- Closes the left end of the air inlet in a heater's surround, and lets three push-buttons through.
- Datum: centre line (distances to the left), brick face, hearth.
- The inlet is 30 to 75 high. Close it from 177 to the left post's inner face at 255.5. The rear edges of the post and of the rails above and below are 3 in front of the brick; the plate joins them from behind.
- Buttons: a group 59.4 wide and 19.4 high, centred at 222, 53 high. To remove the surround, one lifts it 5 and draws it forward over them.
- The gas control behind should be screened from the inlet's open part, back to about 25 behind the brick.
- A hose nut, 22 across corners, crosses the line at 177. Its axis is 70 behind the brick, 40 high.
- 3,000 a year.

Removal, not the buttons' size, sets the window. It is 65 x 28 mm and runs from 37 to 65 mm high. Lifted by 5 mm, its lower edge comes to 42, still 1.3 mm under the buttons. At the sides there are 2.8 mm.

The plate laps 9 mm behind the post and both rails, which hides its edges and leaves a land for the welds.

At the inlet's open end a cheek folds back 28 mm as the screen. It ends 25 mm behind the brick and the hose nut begins at 59, so the square cheek clears the nut by 34 mm.

The cheek is 28 mm deep over its full height of 45 mm. With its lower rear corner cut off on a slant, 22 mm deep and 28 mm high, the screen would reach only 3 mm behind the brick at its foot, 22 mm short.

Laser cut from 1 mm stainless 430 with a single bend, it is brushed with the welded surround.

The model, in CadQuery:

```python
"""Button plate.

Origin: 177 left of the centre line, 3 in front of the brick, 30 above the hearth. x runs to the right, y back and z up.
"""

import cadquery as cq

T = 1
BEND_R = 1
SET = T + BEND_R  # from an outside corner to the flat
OPENING_X = 255.5
SLOT_Z = (30, 75)
PLATE_LAP = 9
SLOT_X, CHEEK_D, WINDOW, WINDOW_Z = (-177, 197), 28, (65, 28), 51  # the window clears the buttons while the fascia is lifted off its hook
BUTTON_X = -222

# Closes one end of the air slot; its cheek is folded back at x = 0.
wide = OPENING_X + SLOT_X[0]
high = SLOT_Z[1] - SLOT_Z[0]

face = (
    cq.Workplane("XY")
    .box(wide + PLATE_LAP - SET, T, high + 2 * PLATE_LAP, centered=False)
    .translate((-wide - PLATE_LAP, 0, -PLATE_LAP))
)

folded = (
    cq.Workplane("XY")
    .moveTo(0, CHEEK_D)
    .lineTo(0, SET)
    .tangentArcPoint((-SET, 0), relative=False)
    .lineTo(-wide, 0)
    .lineTo(-wide, T)
    .lineTo(-SET, T)
    .tangentArcPoint((-T, SET), relative=False)
    .lineTo(-T, CHEEK_D)
    .close()
    .extrude(high)
)

window = (
    cq.Workplane("XY")
    .box(WINDOW[0], 3 * T, WINDOW[1])
    .translate((BUTTON_X - SLOT_X[0], 0, WINDOW_Z - SLOT_Z[0]))
)

result = face.union(folded).cut(window)
```
